Water and clippings must stay out of a mower's chassis where its blade motor hangs through the floor and moves up and down. I need the flexible seal for that gap.

Zero is the floor's underside, counting down, on the motor's axis. At the top a ring with a 104 mm bore clamps the seal at a gap of 2 mm; its spacers begin at 113 mm across. Two greased guides inside reach 14.5 mm down and fill 80 mm across. At the bottom the seal is held between the motor's housing and a guard, at a gap of 1.5 mm, from 49 to 60 mm across. That clamp's upper face moves between 16 and 68 mm down.

It sees hosing (IP45), sun from the side, fertiliser and five seasons of movement. We build 40,000 mowers a year, one seal in each.

With 52 mm of travel and only 16 mm left at the top, a sleeve would bunch up, so I make a bellows. EPDM stands weather and water and stays soft in the cold. Mineral grease swells it, so the guides must be greased with silicone grease.

Four folds run between about 86 mm inside and 100 outside, clear of the guides and of the ring. The wall is 0.8 mm. Along its folds it measures 71 mm, and the lowest position asks 61, so it never stretches. At the top 9 mm remain for eight layers, which fill 6.4. It is moulded 37 mm long, between the two ends.

The upper flange carries a bead 2.5 high, which the 2 mm gap squeezes by a fifth. The lower lip is 1.8 thick in its 1.5 gap.

Folds like these can't leave a rigid tool in a straight pull. The rubber is pressed between two slides round a core, then stretched off it.

The model, in CadQuery:

```python
"""Boot, drawn about the motor's axis. z points up from the ground; the floor's underside, the brief's zero, lies at z = 118."""

import math
import cadquery as cq

SIDES = (-1, 1)                  # inner, outer face of the wall
FLOOR_Z = 118
CUT_HEIGHT = 44
CUP_Z = 30
BOOT_WALL, BOOT_FOLDS, BOOT_RADII, BOOT_BEND = 0.8, 4, (41.5, 51.5), 1.2
BOOT_BEAD, BOOT_GAP = (53.5, 2.4, 2.5), 2                               # radius, width, free height; the ring squeezes it by a fifth


def outline(corners):
    """An anticlockwise polygon in the XZ plane, begun at a sharp corner; a corner may bring its own radius."""
    points = [cq.Vector(c[0], c[1], 0) for c in corners]
    profile = cq.Workplane("XZ").moveTo(points[0].x, points[0].y)
    for k, p in enumerate(points[1:], 1):
        r = corners[k][2] if len(corners[k]) > 2 else 0
        if not r:
            profile = profile.lineTo(p.x, p.y)
            continue
        a, b = (p - points[k - 1]).normalized(), (points[(k + 1) % len(points)] - p).normalized()
        turn = math.atan2(a.cross(b).z, a.dot(b))
        out = cq.Vector(a.y + b.y, -a.x - b.x, 0).normalized()
        leg = r * abs(math.tan(turn / 2))
        start, end = p - a * leg, p + b * leg
        middle = p - out * math.copysign(r / math.cos(turn / 2) - r, turn)
        profile = profile.lineTo(start.x, start.y).threePointArc((middle.x, middle.y), (end.x, end.y))
    return profile.close()


def boot_line(side=0):
    """The bellows' wall as fitted, from the guard up to the chassis floor, as (radius, z, bend): its middle, or its inner (-1) or outer (1) face."""
    z0, z1, last = CUT_HEIGHT + CUP_Z + 1, FLOOR_Z - 6, 2 * BOOT_FOLDS
    rise, half = (z1 - z0) / last, side * BOOT_WALL / 2
    shift = half * math.hypot(BOOT_RADII[1] - BOOT_RADII[0], rise) / rise
    return [(BOOT_RADII[k % 2] + shift, z0 + rise * k, BOOT_BEND + (half if k % 2 else -half) if 0 < k < last else 0) for k in range(last + 1)]


def make_boot():
    lip, (r, width, high), seat = CUT_HEIGHT + CUP_Z, BOOT_BEAD, FLOOR_Z - BOOT_GAP
    inner, outer = (boot_line(s) for s in SIDES)
    bead = [(r + width / 2, seat + 1.2), (r + width / 4, seat + high), (r - width / 4, seat + high), (r - width / 2, seat + 1.2)]
    profile = outline([(24.6, lip - 1.7), (outer[0][0], lip - 1.7), *outer, (outer[0][0], seat), (r + width, seat), (r + width, seat + 1.2), *bead,
                       (inner[0][0], seat + 1.2), *inner[::-1], (inner[0][0], lip + 0.1), (24.6, lip + 0.1)])
    return profile.revolve(360, (0, 0, 0), (0, 1, 0))


result = make_boot()
```
